A gearbox on a wheel axle is kept from turning by an arm, held between two rubber buffers on a vertical M20 rod. Design the piece that goes between each buffer and its nut.

- Buffer: 80 mm outside, 20 mm bore, squeezed from 32 to 30 mm when fitted.
- Nut: M20, 30 mm across flats.
- Torque at the axle: about 4300 N m when the brake grips, either way; the rod stands 260 mm from the axle.
- It must spread the nut's force over the whole buffer, without cutting the rubber.
- Under a cart, near a damp and dusty floor.
- 240 a year.

The arm pushes with 4300/0.26 = 16.5 kN. The rubber spreads that over an 80 mm face, but the nut supports only the middle 30 mm, so the piece works as a stiff washer and bends like a dish.

Across a diameter the moment is about 8.3 kN x 9.6 mm = 80 N m. On a section 65 mm wide and 10 mm thick that gives 74 MPa, easy for S235. At 5 mm it would be 295 MPa, and the plate would bend for good.

The outside is 86 mm, which is 3 mm more all round than the buffer before it is squeezed. Drawn down to 30 mm, the rubber swells by 1 to 2 mm a side and stays within the plate. When the brake grips it is squeezed harder and may bulge past the rim, so the rim must be blunt too. The 21 mm hole slips over the rod.

It is a plain ring, laser cut from plate. Tumbling takes off the sharp edges that would cut the buffer, and zinc plating protects it from the damp.

CAD program (CadQuery, mm):

```python
"""Buffer plate."""

import cadquery as cq

BUFFER_D = 86
BUFFER_PLATE_T = 10

d = BUFFER_D
bore = 21
length = BUFFER_PLATE_T

result = cq.Workplane("XY").circle(d / 2).circle(bore / 2).extrude(length)
```
